- One of a pair that steadies the top of a lift ram against a cross-tie of the mast. 300 a year.
- Datum: the ram's axis, 4.5 mm below the middle of the tie's height.
- Ram: its neck is 80 mm in diameter from 40 below the datum to 12.5 above it.
- Tie: steel, 50 mm high, with its front face 72 behind the axis.
- Chain: 34 mm wide over its pins, it runs down 59 behind the axis, between neck and tie, and must not be touched.
- Strap: a thin steel band goes round the neck from the front. Its ears lie 22.5 behind the axis and take an M8 screw 58 to each side.
- Load: the chain's offset pull presses the neck forward with 0.7 kN, so the strap pulls on the screws.
- The ram must come out to the front for service.

A single block behind the neck would stand in the chain's way. So there are two, one on each side, each starting 21 mm from the centre line and 4 mm clear of the chain's pins.

Each is cut from 25 mm S355 plate and welded to the tie. It reaches 48 mm forward, and its inner front corner is cut to the neck's 40 mm radius. The two short arcs, each about 15 mm long, hold the neck like a V-block and locate it both sideways and backward. The laser cuts that seat with the outline, so it needs no boring.

The front face lies 24 behind the axis, 1.5 mm short of the strap's ears. The screws close that gap and so clamp the neck instead of bottoming. Each has an M8 thread in an 18 mm deep hole and takes half of the 0.7 kN. The block ends 74 mm from the centre line, which leaves 12 mm of steel outside the thread.

The model, in build123d:

```python
"""Ram saddle. One of two; the chain runs down between them.

y runs backward, and the ram's axis stands at x = 0, y = 88; z = 0 is the datum's height.
"""

import math
from build123d import *

Y = Vector(0, 1, 0)
CUT = Mode.SUBTRACT
MAST_FRONT = 30
CHANNEL_D = 130
MAST_BACK = MAST_FRONT + CHANNEL_D
RAM_Y = 88
NECK_D = 80
CHAIN_HALF = 17
SADDLE_T = 25
SADDLE_Y = 112
STRAP_BOLT_X = 58


def corners(points, closed=True):
    """Lines and arcs through corners (x, y) or (x, y, radius)."""
    spots, stops = [Vector(p[0], p[1]) for p in points], []
    for k, p in enumerate(points):
        here, radius = spots[k], p[2] if len(p) > 2 else 0
        if not radius:
            stops.append((here, None, here))
            continue
        back, on = (spots[k - 1] - here).normalized(), (spots[(k + 1) % len(spots)] - here).normalized()
        half = math.acos(back.dot(on)) / 2
        reach = radius / math.tan(half)
        stops.append((here + back * reach, here + (back + on).normalized() * (radius / math.sin(half) - radius), here + on * reach))
    edges = []
    for k, (first, middle, last) in enumerate(stops):
        if middle is not None:
            edges.append(Edge.make_three_point_arc(first, middle, last))
        if (closed or k < len(stops) - 1) and (stops[(k + 1) % len(stops)][0] - last).length > 1e-6:
            edges.append(Edge.make_line(last, stops[(k + 1) % len(stops)][0]))
    return edges


def contour(points):
    face = Face(Wire(corners(points)))
    return face if face.normal_at().Z > 0 else -face


def holes(d, points):
    with Locations(*[tuple(p) for p in points]):
        Circle(d / 2, mode=CUT)


def seat(point, way):
    """A place whose z points along way."""
    return Plane(origin=tuple(point), z_dir=tuple(way)).location


def pegs(d, points, way, length, mode=Mode.ADD):
    with Locations(*[seat(p, way) for p in points]):
        Cylinder(d / 2, length, align=(Align.CENTER, Align.CENTER, Align.MIN), mode=mode)


def drill(d, points, way, depth):
    pegs(d, points, way, depth, CUT)


with BuildPart() as saddle:
    with BuildSketch():
        add(contour([(CHAIN_HALF + 4, MAST_BACK), (74, MAST_BACK), (74, SADDLE_Y, 3), (CHAIN_HALF + 4, SADDLE_Y)]))
        holes(NECK_D, [(0, RAM_Y)])
    extrude(amount=SADDLE_T / 2, both=True)
    drill(8, [(STRAP_BOLT_X, SADDLE_Y, 0)], Y, 18)

result = saddle.part
```
